- Retainer that keeps a turning food carousel and the still steel pan beneath it together, so both are carried as one tray.
- Datum: the pan's underside at its centre, z = 0, z up.
- Carousel neck: 28 mm across, passes down through a 30.6 mm hole in the pan. Two opposite barbs stand out 0.7 mm, with their upper faces at z = -2.4. A shoulder, 29.4 mm across, ends at z = -0.1.
- Fixed posts start at 22 mm radius.
- Load: pan and six meals, 0.7 kg, plus the push of soft seals between carousel and pan. It turns with the neck at 2.5 rpm against the steel.
- Fitted and removed by hand from below, at every wash.
- Wet, cold, near food. 10,000 a year.

Snap it on, turn it against steel, take it off again: acetal handles all three, sliding well and springing back.

The ring is 2.3 mm thick, the distance between barbs and shoulder. The shoulder meets only the edge of its bore, so it is the pan, 0.1 mm above, that keeps the ring nearly level. The bore is 28.2 mm. The outside, 38.2 mm, reaches 3.8 mm under the pan's edge and stays 2.9 mm clear of the posts.

A 2 mm gap makes it a spring. Passing the barbs opens it 0.6 mm a side. With a 5 mm wide section on a 16.6 mm mean radius the strain is 0.6 x (4/π) x 2.5 / 16.6² = 0.7%, low enough for acetal to repeat at each wash. To remove it, the owner spreads it at the gap.

The bore's upper edge has a lead-in, 0.6 mm wide and 1 mm high, which rides over the barbs. The plain section moulds with its parting on the underside.

The part in build123d (millimetres):

```python
"""Tray ring. Open ring that snaps over the barbs of the carousel's neck, under the pan. It holds the seals down, and the filled tray is carried as one; for washing, it is spread at its gap. Here z = 0 is the ring's own underside, which lies at z = -2.4 from the brief's datum."""

from build123d import *

DRAFT = 1
NECK_D = 28
RING_T = 2.3


def drafted(sketch, root, tip, draft=DRAFT, plane=Plane.XY):
    """The sketch, drawn from the level root to the level tip and narrowing by the draft."""
    solids = [Solid.extrude_taper(f, (0, 0, abs(tip - root)), draft) if draft else Solid.extrude(f, (0, 0, abs(tip - root))) for f in sketch.faces()]
    return [plane.offset(root) * (s if tip > root else s.mirror(Plane.XY)) for s in solids]


def feature(solids, mode=Mode.ADD, inside=None):
    add([s for solid in solids for s in (solid & inside).solids()] if inside else solids, mode=mode)


def slab(x0, x1, y0, y1, root, tip, r=0, draft=DRAFT, plane=Plane.XY):
    with BuildSketch(mode=Mode.PRIVATE) as outline:
        with Locations(((x0 + x1) / 2, (y0 + y1) / 2)):
            RectangleRounded(abs(x1 - x0), abs(y1 - y0), r) if r else Rectangle(abs(x1 - x0), abs(y1 - y0))
    return drafted(outline.sketch, root, tip, draft, plane)[0]


def pad(*sizes, mode=Mode.ADD, inside=None, **more):
    """A drafted block or pocket, with the sizes of slab()."""
    feature([slab(*sizes, **more)], mode, inside)


def turned(*points, at=(0, 0), **how):
    """A body of revolution from its (r, z) outline."""
    outline = Face(Wire.make_polygon([(r, 0, z) for r, z in points]))
    feature([Pos(*at) * Solid.revolve(outline, 360, Axis.Z)], **how)


def box(x0, x1, y0, y1, z0, z1, r=0, **how):
    pad(x0, x1, y0, y1, z0, z1, r, 0, **how)


r = NECK_D / 2 + 0.1
with BuildPart() as clip:
    turned((r, 0), (r + 5, 0), (r + 5, RING_T), (r + 0.6, RING_T), (r, RING_T - 1))
    box(0, NECK_D, -1, 1, 0, RING_T, mode=Mode.SUBTRACT)

result = clip.part
```
